This wall closes either end of a drone's battery bay and carries two beams; 200 a year, one part for both ends. x runs from the middle, z up from the floor it stands on.

- Floor: M3 screws from below at x ±33 and ±68.
- Side plates at x ±94.5: M3 screws at z 50, 74 and 98.
- Beam roots on the outer face: M4 threads at x ±50 and ±86, z 8 and 36. Nothing may stand out on the bay side. Each root brings 97 N of lift from a rotor 420 mm out. It also holds a landing leg, whose skid stands 374 mm out; the loaded drone has 15.6 kg.
- Outer face: M3 fixings for a circuit board at x ±80, z 60 and 104, and for a shelf at x ±44, z 48.
- A latch bolt, 15 x 13 mm, enters from the bay at x 0, z 108.
- Leads pass in a band 44 x 20 mm centred on z 17.

Covers leave 124 mm of height, and 117 in the outer 5 mm.

The screws in the edges set the thickness. With 6 mm, an M3 thread keeps 1.5 mm of metal on each side, and it can run 8 mm deep. M4 countersunk heads sink flush in the bay face.

Strength asks for less. A rotor's lift gives 97 x 0.352 = 34 N m about its root's screws. At the middle, where three windows lie above each other, four strips remain, 30.5 mm in all, and the stress is about 8 MPa. A hard landing on the two legs of one end asks more. At three times the drone's weight, which I assume, each skid pushes up with 230 N, and 230 x 0.306 = 70 N m gives about 16 MPa. 6061-T6 yields at about 240 MPa. So I cut windows between the screws, which saves weight and lets leads through.

The latch slot is 22 x 14 mm, which leaves the bolt 3.5 mm at each side and 0.5 mm above and below. The plate is symmetrical left to right and has every fixing, so the same part turned round serves both ends.

I mill it from 6061-T6 plate in one set-up; a drill jig places the edge holes.

The part in CadQuery (millimetres):

```python
"""Bulkhead. The floor that it stands on is at z = 470, and the bay lies on the side of y = 0."""

import cadquery as cq

BOOM_Z = 492
ROOT_BOLTS = [(x, z) for x in (50, 86) for z in (-14, 14)]
ROOT_WINDOW_X, ROOT_WINDOW = 68, (24, 22, 5.5)  # lightening window
BAY_X = 94.5
FLOOR_Z = 470
BULKHEAD_T = 6
BULKHEAD_TOP = 588.5
SIDE_SCREW_Z = (520, 544, 568)
FLOOR_SCREW_X = (-68, -33, 33, 68)
EDGE_THREAD = 8
BOARD_HOLES = [(x, z) for x in (-80, 80) for z in (530, 574)]
SHELF_SCREWS = [(x, 518) for x in (-44, 44)]
BOLT_Z = 578
BOLT_H = 13
BOLT_NOSE_W = 15
BULKHEAD_WINDOWS = [(0, 487, 48, 22, 6), (0, 538, 70, 52, 6), *((s * 62, 552, 38, 32, 6) for s in (1, -1)), *((s * ROOT_WINDOW_X, BOOM_Z, *ROOT_WINDOW) for s in (1, -1)),
                    (0, BOLT_Z, BOLT_NOSE_W + 7, BOLT_H + 1, 3.2)]
CLEAR = {2.5: 2.9, 3: 3.4, 4: 4.5}
SINK = {3: 6.72, 4: 8.96}
TAP_DRILL = {2.5: 2.05, 3: 2.5, 4: 3.3}
SIDES = (1, -1)


def blind_thread(d, deep):
    """A tapped hole, with the drilled hole and its point beyond the thread."""
    core, end = TAP_DRILL[d], deep + 1.5
    return (
        cq.Workplane("XZ")
        .polyline([(0, 0), (d / 2, 0), (d / 2, deep), (core / 2, deep), (core / 2, end), (0, end + 0.18 * core)])
        .close()
        .revolve(360, (0, 0, 0), (0, 1, 0))
    )


wall = (
    cq.Workplane("XY", origin=(0, 0, FLOOR_Z))
    .box(2 * BAY_X, BULKHEAD_T, BULKHEAD_TOP - FLOOR_Z, centered=(True, False, False))
    .edges("|Y and >Z")
    .chamfer(7)
)

for x, z, width, height, radius in BULKHEAD_WINDOWS:
    window = (
        cq.Workplane("XZ", origin=(x, 0, z))
        .rect(width, height)
        .extrude(-BULKHEAD_T)
        .edges("|Y")
        .fillet(radius)
    )
    wall = wall.cut(window)

wall = (
    wall.copyWorkplane(cq.Workplane("XZ"))
    .pushPoints(BOARD_HOLES + SHELF_SCREWS)
    .hole(3)
)
wall = (
    wall.copyWorkplane(cq.Workplane("XZ"))
    .pushPoints([(s * x, BOOM_Z + z) for s in SIDES for x, z in ROOT_BOLTS])
    .cskHole(CLEAR[4], SINK[4], 90)
)

thread = blind_thread(3, EDGE_THREAD)
for s in SIDES:
    side_thread = thread.rotate((0, 0, 0), (0, 1, 0), -90 * s)
    for z in SIDE_SCREW_Z:
        wall = wall.cut(side_thread.translate((s * BAY_X, BULKHEAD_T / 2, z)))
for x in FLOOR_SCREW_X:
    wall = wall.cut(thread.translate((x, BULKHEAD_T / 2, FLOOR_Z)))

result = wall
```
